A crawler's engine drives this pulley by four B-section belts, and its dry clutch sits inside. Measure from the face toward the gearbox. A 25 × 52 × 15 bearing lies at 6 to 21 mm. Release posts stand at 2 mm, each on an M6 screw at radius 50 mm. Six 24 mm springs start at 10 mm, radius 52 mm, and push a 138 mm plate outward with 4.5 kN in all. Three M8 studs (radius 60 mm) reach through from that plate, and three sliding 10 mm driving pins (radius 58 mm) reach in from it to 12 mm. A cover with a 140 mm spigot closes the far end at 82 mm, on six M6 screws at radius 76.5 mm. Studs and posts are at 0°, 120° and 240°, pins midway between; springs and cover screws are at 30° and every 60° on. It runs at 2,400 r/min and takes 175 N m at most. 200 a year.

The clutch sets the diameter from the inside out. The cover's spigot needs a 140 mm bore. I add 13 mm of rim and 14 mm of groove, and reach a radius of 97 mm. The rim then runs at 24 m/s, and its hoop stress is about 7,200 × 24² = 4 MPa. Grey iron takes that easily and is kind to belts, so I sand cast the pulley and turn it all over.

Four grooves at 19 mm pitch fit within the 82 mm width. I turn them at 34°, since B-section belts want 38° only above 190 mm datum diameter, and this pulley has 187 mm.

The web is 19 mm thick, from 2 to 21 mm, so that it holds the whole bearing, with a lip behind its outer ring. The springs sit in 25 mm pockets 11 mm deep, which keep them in place at speed and leave 8 mm of iron under them. The studs pass through 9 mm holes, and the driving pins slide in 10.2 mm ones. The cover's screws go into blind threads in the rim's end.

The part in build123d (millimetres):

```python
"""Pulley. z runs along the shaft, away from the gearbox: the face that the brief measures from is at z = 168, and its 0° is at 67° here."""

import math
from build123d import *

PRESS = 0.02


def polar(r, angle, centre=(0, 0)):
    return centre[0] + r * math.cos(math.radians(angle)), centre[1] + r * math.sin(math.radians(angle))


def ring_of(r, count, start=0, centre=(0, 0)):
    return [polar(r, start + 360 * k / count, centre) for k in range(count)]


PULLEY_R, PULLEY_X, V_GROOVES, V_PITCH, V_TOP, V_DEPTH = 97, (168, 250), 4, 19, 16.3, 14  # B-section belts
PULLEY_WEB, PULLEY_BORE, PULLEY_BOLTS = (170, 178), 70, ring_of(76.5, 6, 37)
STUD_R = 60
PIVOT_R = 50
STUD_ANGLES = (67, 187, 307)
SPRING_SEATS = ring_of(52, 6, STUD_ANGLES[0] + 30)
DRIVE_PINS = ring_of(58, 3, STUD_ANGLES[0] + 60)  # they turn the pressure plate
PITCH = {5: 0.8, 6: 1, 8: 1.25, 10: 1.5, 12: 1.75, 14: 1.5, 16: 2, 20: 2.5}
CLEAR = {5: 5.5, 6: 6.6, 8: 9, 10: 11, 12: 13.5, 16: 17.5, 20: 21}


def outline(points):
    """A polygon; a third number rounds that corner."""
    corners = []
    for before, here, after in zip(points[-1:] + points[:-1], points, points[1:] + points[:1]):
        p, r = Vector(*here[:2]), here[2] if len(here) > 2 else 0
        u, v = (Vector(*before[:2]) - p).normalized(), (Vector(*after[:2]) - p).normalized()
        half = math.radians(u.get_angle(v)) / 2
        corners.append((p + u * (r / math.tan(half)), p + (u + v).normalized() * (r / math.sin(half) - r), p + v * (r / math.tan(half))) if r else (p,))
    edges = []
    for corner, following in zip(corners, corners[1:] + corners[:1]):
        edges += [Edge.make_three_point_arc(*corner)] if len(corner) > 1 else []
        edges += [Edge.make_line(corner[-1], following[0])] if (corner[-1] - following[0]).length > 1e-6 else []
    face = Face(Wire(edges))
    return face if face.normal_at().Z > 0 else -face


def section(outer, inner=None):
    """The half section of a round piece about z."""
    return Plane.XZ * outline(outer + (inner or [(0, outer[0][1]), (0, outer[-1][1])])[::-1])


def holes(plane, points, d, depth):
    """Plain holes, down from a plane."""
    return [Solid.make_cylinder(d / 2, depth, Plane(plane.from_local_coords((*p, 0)), z_dir=-plane.z_dir)) for p in points]


def drill(plane, points, d, depth):
    add(holes(plane, points, d, depth), mode=Mode.SUBTRACT)


def tap_drill(d, depth):
    """Diameter and depth of the hole under a blind thread."""
    return round(d - PITCH[d] + 0.01, 1), depth + 2.5 * PITCH[d]


def tapped(plane, points, d, depth):
    """Blind tapped holes, down from a plane."""
    core, deep = tap_drill(d, depth)
    hole = Solid.revolve(section([(core / 2, -deep), (core / 2, -depth), (d / 2, -depth), (d / 2, 0)], [(0, -deep - 0.18 * core), (0, 0)]), 360, Axis.Z)
    return [plane.location * Pos(*p) * hole for p in points]


def tap(plane, points, d, depth):
    add(tapped(plane, points, d, depth), mode=Mode.SUBTRACT)


def level(z, up=1):
    """A plane across z whose local x and y are the piece's when it looks up."""
    return Plane((0, 0, z), (1, 0, 0), (0, 0, up))


def v_grooves():
    """34° between the flanks, since the datum diameter is under 190."""
    first, root = sum(PULLEY_X) / 2 - V_PITCH * (V_GROOVES - 1) / 2, V_TOP / 2 - V_DEPTH * math.tan(math.radians(17))
    return [p for k in range(V_GROOVES) for x in [first + k * V_PITCH] for p in ((PULLEY_R, x - V_TOP / 2), (PULLEY_R - V_DEPTH, x - root), (PULLEY_R - V_DEPTH, x + root), (PULLEY_R, x + V_TOP / 2))]


STUDS, POSTS, PULLEY_HUB = [polar(STUD_R, a) for a in STUD_ANGLES], [polar(PIVOT_R, a) for a in STUD_ANGLES], 189

(x0, x1), (web0, web1) = PULLEY_X, PULLEY_WEB
with BuildPart() as pulley:
    revolve(section([(19, web0), (78, web0), (80, x0), (PULLEY_R, x0), *v_grooves(), (PULLEY_R, x1), (PULLEY_BORE, x1), (PULLEY_BORE, PULLEY_HUB), (26.5, PULLEY_HUB), (26 - PRESS / 2, PULLEY_HUB - 0.5), (26 - PRESS / 2, web0 + 4)], [(19, web0 + 4)]), Axis.Z)
    for points, d, floor in ((SPRING_SEATS, 25, web1), (STUDS, CLEAR[8], web0), (POSTS, CLEAR[6], web0), (DRIVE_PINS, 10.2, web0)):
        drill(level(PULLEY_HUB), points, d, PULLEY_HUB - floor)
    tap(level(x1), PULLEY_BOLTS, 6, 13)

result = pulley.part
```
